This piece closes the bottom of an indoor fibre wall box and lets the cables in. Datum: its underside, x from the middle, y forward from the back's outer face.

It lies on sills along both sides, y 4 to 91 and in to x ±122, and meets the back's inner face at y 1.5. The sides' inner faces are at x ±135.5. The shut door's inner face is at y 128, its lower edge 1 mm above the datum.

Keep clear of the hinges: ears' inner faces at x ±132, pivots at y 116 with 16 mm washers and 15 mm rivet heads that reach in to x ±128.6, and noses that sweep 15 mm behind the pivots.

Provide for at least five M20 glands with nuts 26 across flats. One more cable, 8 to 11 mm, passes uncut: its stripped loop comes up at 30 mm radius or more. A 40 mm wide plate underneath, y 39 to 119, then covers that opening, on M4 studs at x ±15.5, y 55.

Dry indoor air. We need 2,000 a year.

Gland nuts measure 30 mm over their corners, so I set the ports at 35 mm pitch. Six of 20.5 mm fit in a row at y 34, three each side of the middle.

The middle takes the uncut cable. Two joined 16 mm holes, 20 apart, hold its legs, and a 16 mm slot runs forward to y 114. The opening is 85 long in the middle, enough for a loop of 37 mm radius.

The sheet is DC01, 1.5 mm, turret-punched, bent, spot-welded to the sills and powder-coated with the shell. A 16 mm rear flange gives a second weld line, on the back.

The front lip stands 11 high at y 126. The door laps it by 10 with a 2 mm gap, which hides the joint without touching. The front corners step in from 267 to 262 and 252 wide, leaving 1 mm at the hinge ears and noses.

The part in FreeCAD (millimetres):

```python
"""Floor. Underside on z = 0; y = 0 is the back's outer face, and the front lies towards -y."""

import math

import FreeCAD as App
import Part
from FreeCAD import Vector

WIDTH = 280
DEPTH = 130
T, THICK = 1.5, 2  # sheet, thicker for the door; every inside radius is one thickness
BEND = 2 * T
RELIEF = 1  # corner reliefs reach this far past the bends
SEAM = 0.5
DOOR_PLAY = 1
HALF = WIDTH / 2 - THICK - DOOR_PLAY  # outside of a side
FRONT = DEPTH - THICK  # inside of the shut door
FLOOR, FLOOR_LIP, LIP_W = FRONT - 2, 11, 252  # the shut door laps the floor's front lip
REAR_W = 256
FLOOR_REAR = 16
PORT_D, PORT_Y, PORT_PITCH = 20.5, -34, 35
PORTS = [(i * PORT_PITCH, PORT_Y) for i in (-3, -2, -1, 1, 2, 3)]
LOOP_D, LOOP_APART, LOOP_NECK = 16, 20, 10
LOOP_SLOT_TO = -114  # the slot, with its plate under it
LOOP_STUDS = [(s * 15.5, -55) for s in (-1, 1)]
MITRE_Y = -T - BEND - RELIEF
PIVOT_IN = 12
PIVOT_Y = PIVOT_IN - FRONT
HINGE_T = 2.5
NOSE_L = 15
WASHER_OD = 16
WASHER_T = 1
HINGE_X = HALF - T - WASHER_T
Y = Vector(0, 1, 0)
Z = Vector(0, 0, 1)


def flange(corner, inward, leg, length, height, t=T):
    """A square bend with its leg, about the middle of the edge where the outer faces meet."""
    outer = 2 * t - 2 * t * math.sqrt(0.5)
    inner = 2 * t - t * math.sqrt(0.5)
    along = inward.cross(leg) * length
    start = corner - along * 0.5

    def at(u, v):
        return start + inward * u + leg * v

    outside = Part.Arc(at(2 * t, 0), at(outer, outer), at(0, 2 * t)).toShape()
    upright = Part.makePolygon([at(0, 2 * t), at(0, height), at(t, height), at(t, 2 * t)])
    inside = Part.Arc(at(t, 2 * t), at(inner, inner), at(2 * t, t)).toShape()
    end = Part.makeLine(at(2 * t, t), at(2 * t, 0))
    profile = Part.Wire([outside] + upright.Edges + [inside, end])
    return Part.Face(profile).extrude(along)


side = [  # the front corners step in round the hinges
    (LIP_W / 2, BEND - FLOOR),
    (LIP_W / 2, PIVOT_Y + WASHER_OD / 2 + 1),
    (HINGE_X - HINGE_T - 1, PIVOT_Y + WASHER_OD / 2 + 1),
    (HINGE_X - HINGE_T - 1, PIVOT_Y + NOSE_L + 1),
    (HALF - BEND - SEAM, PIVOT_Y + NOSE_L + 1),
    (HALF - BEND - SEAM, MITRE_Y),
    (REAR_W / 2, MITRE_Y),
    (REAR_W / 2, -T - BEND),
]

outline = side + [(-x, y) for x, y in reversed(side)]
points = [Vector(x, y, 0) for x, y in outline + outline[:1]]
floor = Part.Face(Part.makePolygon(points)).extrude(Z * T)

for x, y in PORTS:
    floor = floor.cut(Part.makeCylinder(PORT_D / 2, T, Vector(x, y, 0)))
floor = floor.cut(
    Part.makeBox(LOOP_APART, LOOP_NECK, T, Vector(-LOOP_APART / 2, PORT_Y - LOOP_NECK / 2, 0))
)
floor = floor.cut(
    Part.makeBox(LOOP_D, PORT_Y - LOOP_SLOT_TO, T, Vector(-LOOP_D / 2, LOOP_SLOT_TO, 0))
)
for s in (-1, 1):
    floor = floor.cut(Part.makeCylinder(LOOP_D / 2, T, Vector(s * LOOP_APART / 2, PORT_Y, 0)))
for x, y in LOOP_STUDS:
    floor = floor.cut(Part.makeCylinder(2, T, Vector(x, y, 0)))  # for self-clinching studs

floor = floor.fuse(flange(Vector(0, -T, 0), -Y, Z, REAR_W, FLOOR_REAR))
floor = floor.fuse(flange(Vector(0, -FLOOR, 0), Y, Z, LIP_W, FLOOR_LIP))

result = floor.removeSplitter()
Part.show(result)
```
